This upright wall, 1,200 a year, joins a stair-climbing wheelchair's body to one track, outdoors; a stair edge can load the track with 1,270 N. Coordinates (x rearward, z up) start on the tread line under the front axle. Inside it meets a 25×40 nose tube (x −36, z 24), a floor at z 24 rising 30° from x 766, and a resistor's four M4 screws at (713±17.5, 80±18.5); above, lids at z 118, falling 32° before x 46 and rising 24° from x 718 to a 46 mm roll round (872,136), with a 2 mm seal gap over x 674–807, and 7 mm leads crossing at x 112 and 286 over 1 mm rubber edge trim. The track brings 36 mm housings at (170,54), (336,48); M8 axles at (747,48), (742,112), and (18,48) adjustable ±6; 10 mm spigots at (230,52), (480,52), (620,52), (798,86); a 10×16 tab at (73,48); 30×7.5 rail tabs at z 24.25, x 77.5/152.5/222.5/287.5/382.5/457.5/532.5/607.5/682.5, and, sloping 30°, (799.6,50.9), (832.5,69.9); and a 100 N m gearmotor at (872,136), pilot 44, four M6 diagonally on radius 31.

Everything on the track must line up along some 950 mm, so one laser-cut plate carries all its holes and slots. I choose 4 mm S355, welded to floor and nose tube and then powder coated.

The gearmotor's 100 N m puts 100 / (4 × 0.031) = 806 N on each M6 screw, or 806 / (6 × 4) = 34 MPa in bearing. The rail tabs sit in slots with 0.1 mm play all round, so the rails need no screws. Powder, some 0.08 mm on each face, would leave only 0.02 mm of that play, so all slots, the housings' holes and the pilot's hole must be masked before coating, and so must the resistor's four threads. A long slot at the front lets the axle move 6 mm each way.

The lower edge runs at z 14, clear of the stairs and 10 mm below the level floor, then rises some 4 mm below the sloping one, which leaves room for a weld. But the level floor's edge passes right behind nine rail slots, z 20.4 to 28.1, and a bead across them would keep the tabs out: there the floor must be welded in runs between the slots, each ending 5 mm short of them. From x 674 rearward, plate and floor also wall in the bay that the lid's seal keeps dry, and the last of these slots and the two sloping ones open into it: once the rails are in, these three slots and the unwelded floor edge beside the last level one must be closed with sealant from inside. The top edge follows the lids and drops 2 mm along the seal. Two notches open upward, so leads can be laid in instead of threaded. Only the resistor's four holes are tapped, M4; the other screws pass through.

The model, in build123d:

```python
"""Side plate. Its edge is lowered for the hood's seal.

Drawn flat: X is the brief's x, Y is the brief's z, and Z = 0 lies midway through the thickness.
"""

import math
from build123d import *

def polar(origin, radius, angle):
    return (origin[0] + radius * math.cos(math.radians(angle)), origin[1] + radius * math.sin(math.radians(angle)))


def heading(start, end):
    return math.degrees(math.atan2(end[1] - start[1], end[0] - start[0]))


class Frame:
    """A link's own axes in the side view."""

    def __init__(self, origin, angle):
        self.origin, self.angle = origin, angle

    def __call__(self, along, up):
        return polar(polar(self.origin, along, self.angle), up, self.angle + 90)

    def local(self, point):
        return polar((0, 0), math.dist(self.origin, point), heading(self.origin, point) - self.angle)


SIDE_T = 4
FLOOR_Z = 24
FLOOR_BEND_X = 766
DECK_Z = 118
NOSE_X = -36
NOSE_SLOPE = 32
NOSE_KNEE_X = 46
HOOD_KNEE_X, HOOD_R = 718, 46
TAIL_SLOPE = 30
TAIL = Frame((FLOOR_BEND_X, FLOOR_Z), TAIL_SLOPE)  # along the underside of the rising floor, and up from it
BAY_X = 674
BAY_END = 99
BULKHEAD_T = 3
SEAL_GAP = 2
RESISTOR_AT = (713, 80)
RESISTOR_HOLES = [(i * 17.5, j * 18.5) for i in (-1, 1) for j in (-1, 1)]
FRONT_IDLER, REAR_IDLER, SPROCKET, GUIDE = (18, 48), (747, 48), (872, 136), (742, 112)
BELT_T = 7
CLEAT_H = 9
BELT_TOOTH_H = 4
TOOTH_WAY_DEPTH = BELT_TOOTH_H + 0.5
TAKE_UP = 6
BRIDGE_X = 73
BRIDGE_T = 10
BRIDGE_TAB = 16
RAIL_T = 12
RAIL_TAB = 30
LONG_RAIL, TAIL_RAIL = 660, 70
RAIL_Z = CLEAT_H + BELT_T + RAIL_T / 2
LONG_RAIL_FRAME = Frame(((FRONT_IDLER[0] + REAR_IDLER[0]) / 2, RAIL_Z), 0)
TAIL_RAIL_FRAME = Frame(Frame(REAR_IDLER, TAIL_SLOPE)(66, RAIL_Z - REAR_IDLER[1]), TAIL_SLOPE)
RAIL_TABS = {LONG_RAIL: (-305, -230, -160, -95, 0, 75, 150, 225, 300), TAIL_RAIL: (-19, 19)}  # close enough for one stair nosing to carry the chair
SPACERS = [(230, 52), (480, 52), (620, 52), (798, 86)]
SPACER_SPIGOT = 10
GEARMOTOR_PILOT = 44
GEARMOTOR_BOLTS = 31
LEG_PIVOT = (170, 54)
ARM_PIVOT = (336, 48)
HOUSING_SPIGOT = 36


def lap_runs(circles):
    """The straights of a band that runs anticlockwise round circles (x, y, r); it passes behind those of negative radius."""
    runs = []
    for a, b in zip(circles, circles[1:] + circles[:1]):
        normal = heading(a, b) - math.degrees(math.acos((a[2] - b[2]) / math.dist(a[:2], b[:2])))
        runs.append((polar(a, a[2], normal), polar(b, b[2], normal)))
    return runs


def lap_edges(circles):
    runs, edges = lap_runs(list(circles)), []
    for (start, end), (after, _) in zip(runs, runs[1:] + runs[:1]):
        edges.append(Edge.make_line(start, end))
        if math.dist(end, after) > 1e-6:
            edges.append(Edge.make_tangent_arc(end, Vector(end) - Vector(start), after))
    return edges


def lap(*circles):
    return Face(Wire(lap_edges(circles)))


def outline(*corners):
    """A polygon; a corner (x, y, r) is rounded."""
    ends = []
    for before, corner, after in zip(corners[-1:] + corners[:-1], corners, corners[1:] + corners[:1]):
        turn = (heading(corner, after) - heading(before, corner) + 180) % 360 - 180
        setback = corner[2] * math.tan(math.radians(abs(turn) / 2)) if len(corner) > 2 else 0
        ends.append((polar(corner, setback, heading(corner, before)), polar(corner, setback, heading(corner, after)), heading(before, corner)))
    edges = []
    for (enter, leave, way), (following, _, _) in zip(ends, ends[1:] + ends[:1]):
        if math.dist(enter, leave) > 1e-6:
            edges.append(Edge.make_tangent_arc(enter, polar((0, 0), 1, way), leave))
        edges.append(Edge.make_line(leave, following))
    face = Face(Wire(edges))
    return face if face.normal_at().Z > 0 else -face


def rectangle(x0, x1, y0, y1, r=0):
    return outline((x0, y0, r), (x1, y0, r), (x1, y1, r), (x0, y1, r))


def laid_in(frame, face):
    return Pos(*frame.origin) * Rot(0, 0, frame.angle) * face


def plate(face, thickness, holes=(), cuts=(), bores=()):
    """Flat plate with round holes (x, y, d), cut-outs, and bores that enter by an edge or are countersunk."""
    with BuildPart() as piece:
        with BuildSketch():
            add(face)
            for x, y, d in holes:
                with Locations((x, y)):
                    Circle(d / 2, mode=Mode.SUBTRACT)
            for cut in cuts:
                add(cut, mode=Mode.SUBTRACT)
        extrude(amount=thickness / 2, both=True)
        for bore in bores:
            add(bore, mode=Mode.SUBTRACT)
    return piece.part


NOSE_CORNER = (NOSE_X, DECK_Z - (NOSE_KNEE_X - NOSE_X) * math.tan(math.radians(NOSE_SLOPE)))
HOOD_SLOPE = heading((HOOD_KNEE_X, DECK_Z), SPROCKET) + math.degrees(math.asin(HOOD_R / math.dist((HOOD_KNEE_X, DECK_Z), SPROCKET)))
HOOD_END = (SPROCKET[0] + HOOD_R, SPROCKET[1] - 22)
HOOD_PEAK = (HOOD_END[0], DECK_Z + (HOOD_END[0] - HOOD_KNEE_X) * math.tan(math.radians(HOOD_SLOPE)))
HOOD = Frame((HOOD_KNEE_X, DECK_Z), HOOD_SLOPE)  # along the hood's underside
KNEE_ALONG, KNEE_UP = TAIL.local(HOOD.origin)
REAR_BULKHEAD_TOP = KNEE_UP - (BAY_END + BULKHEAD_T - KNEE_ALONG) * math.tan(math.radians(TAIL_SLOPE - HOOD_SLOPE)) - SEAL_GAP
SEAL_END = HOOD.local(TAIL(BAY_END + BULKHEAD_T, REAR_BULKHEAD_TOP))[0]
GEARMOTOR_SCREWS = [polar((0, 0), GEARMOTOR_BOLTS, 45 + 90 * k) for k in range(4)]
LEAD_HOLES = {"front": (112, 114), "rear": (286, 114)}  # the wheel leads pass the side plates here


def lead_notch(inside=0):
    return rectangle(inside - 12, 12 - inside, inside - 6, 12, 4 - inside)


def track_cuts():
    """What both plates of a track have: slots for the tabs of rails and bridge, and the slot in which the front idler is set."""
    tabs = [laid_in(frame, rectangle(x - RAIL_TAB / 2 - 0.1, x + RAIL_TAB / 2 + 0.1, TOOTH_WAY_DEPTH - RAIL_T / 2 - 0.1, RAIL_T / 2 + 0.1))
            for frame, length in ((LONG_RAIL_FRAME, LONG_RAIL), (TAIL_RAIL_FRAME, TAIL_RAIL)) for x in RAIL_TABS[length]]
    x, z = FRONT_IDLER
    bridge = Pos(BRIDGE_X, z) * rectangle(-BRIDGE_T / 2 - 0.1, BRIDGE_T / 2 + 0.1, -BRIDGE_TAB / 2 - 0.1, BRIDGE_TAB / 2 + 0.1)
    return tabs + [bridge, lap((x - TAKE_UP, z, 4.25), (x + TAKE_UP, z, 4.25))]


def track_holes():
    return [(*p, 8.5) for p in (REAR_IDLER, GUIDE)] + [(*p, HOUSING_SPIGOT + 0.2) for p in (LEG_PIVOT, ARM_PIVOT)]


def under_hood(up):
    """From the bay's rear end to its front, so far above the hood's underside."""
    return [HOOD(SEAL_END, up), (HOOD_KNEE_X - up * math.tan(math.radians(HOOD_SLOPE / 2)), DECK_Z + up, 8 - up), (BAY_X, DECK_Z + up)]


edge = outline((NOSE_X, 14, 10), (756, 14, 30), (HOOD_END[0], 107, 6), (*HOOD_PEAK, HOOD_R), HOOD(SEAL_END, 0), *under_hood(-SEAL_GAP), (BAY_X, DECK_Z), (NOSE_KNEE_X, DECK_Z, 30), (*NOSE_CORNER, 10))
holes = track_holes() + [(*p, SPACER_SPIGOT + 0.2) for p in SPACERS] + [(*SPROCKET, GEARMOTOR_PILOT + 0.2)] + [(RESISTOR_AT[0] + x, RESISTOR_AT[1] + z, 4) for x, z in RESISTOR_HOLES]
notches = [laid_in(Frame(point, 0), lead_notch()) for point in LEAD_HOLES.values()]

result = plate(edge, SIDE_T, holes + [(SPROCKET[0] + x, SPROCKET[1] + z, 6.6) for x, z in GEARMOTOR_SCREWS], track_cuts() + notches)
```
